Six pairs of nested coil springs push a gripper's piston. Each pair needs a support at its fixed end. Distances are from the floor of that pocket, mm.

1. The pocket is Ø29 in an aluminium body, with a flat floor.
2. The outer spring is 28.4 outside, of 3.2 wire. The inner one is 20.3 outside, of 2.3 wire. Both are 118.5 long when free, and their ends are ground.
3. The inner spring is more than six times as long as its mean diameter and must not buckle. The pocket and the outer spring are not to guide it.
4. The facing pocket floor is 73.5 away, and comes to 54.4 at full stroke. A support there takes up the last 7.
5. A pair pushes with up to 560 N, at every cycle, and must not dig into the aluminium.
6. 3,600 a year.

Two jobs fall to one turned piece: a hard floor for both springs, and a mandrel for the slender inner one. Free-cutting steel, blackened, is enough, since the load is small and the shape is all lathe work.

The flange is Ø28.8 and 1 thick. It centres itself in the Ø29 pocket and carries the ends of both coils, so the ground wire turns on steel and not on aluminium.

The inner spring is 15.7 inside. The pin is Ø15.2, which leaves 0.25 all round.

Length is set by the full stroke. Of the 54.4 between the floors, the opposite support takes 7. The guide is 45 overall, and 2.4 stays free between the tips. A longer pin would guide more of the spring but eat into that gap.

The nose tapers by 1.5 over 3, so that coils sliding along it do not catch on an edge.

CAD program (build123d, mm):

```python
"""Spring guide."""

from build123d import *

SEAT_D, SEAT_T = 28.8, 1  # the flange under the fixed end of a pair
MANDREL_D = 15.2
MANDREL_NOSE = (1.5, 3)
GUIDE_L = 45
length = GUIDE_L

flange, pin = SEAT_D / 2, MANDREL_D / 2
with BuildPart() as seat:
    with BuildSketch(Plane.XZ):
        Polygon((0, 0), (flange, 0), (flange, SEAT_T), (pin, SEAT_T), (pin, length - MANDREL_NOSE[1]),
                (pin - MANDREL_NOSE[0], length), (0, length), align=None)
    revolve(axis=Axis.Z)

result = seat.part
```
